The sheet-metal foot of a vehicle stands away from the casing behind it, and has to be screwed down without being pulled out of shape.

- The distance between casing and foot is 10 mm, face to face, at each screw.
- An M6 screw passes through the foot and this part into a thread behind the casing.
- The screw's clamping force is up to 9 kN.
- The foot is 3 mm steel sheet with a 6.6 mm hole.
- The foot also takes knocks from passing trolleys.
- Dry hall, but floors are wiped wet.
- Six per vehicle, 120 a year.

A plain ring 10 mm long sets the distance, so the screw can be tightened fully while the sheet stays flat. I turn it from free-cutting steel bar, which suits a small ring parted off in batches, and zinc it against the wet wiping.

The bore is 6.6 mm, the same clearance as the foot's own hole. The outside is 20 mm. With the edges broken by 0.5 mm, the end face has 238 mm², so 9 kN presses on it with 38 MPa. That does not dent mild sheet. The broad face also steadies the foot against a knock better than a ring barely larger than the screw.

CAD program (FreeCAD, mm):

```python
"""Plinth spacer."""

import FreeCAD as App
import Part
from FreeCAD import Vector

CLEAR = {3: 3.4, 4: 4.5, 5: 5.5, 6: 6.6, 8: 9, 10: 11, 12: 13.5, 16: 17.5}
CASING_GAP = 10


def sleeve(bore, d, z0, z1, edge=0.5):
    """A plain ring with its edges broken."""
    base = Vector(0, 0, z0)
    ring = Part.makeCylinder(d / 2, z1 - z0, base).cut(Part.makeCylinder(bore / 2, z1 - z0, base))
    rims = [e for e in ring.Edges if isinstance(e.Curve, Part.Circle)]
    return ring.makeChamfer(edge, rims)


result = sleeve(CLEAR[6], 20, 0, CASING_GAP)
Part.show(result)
```
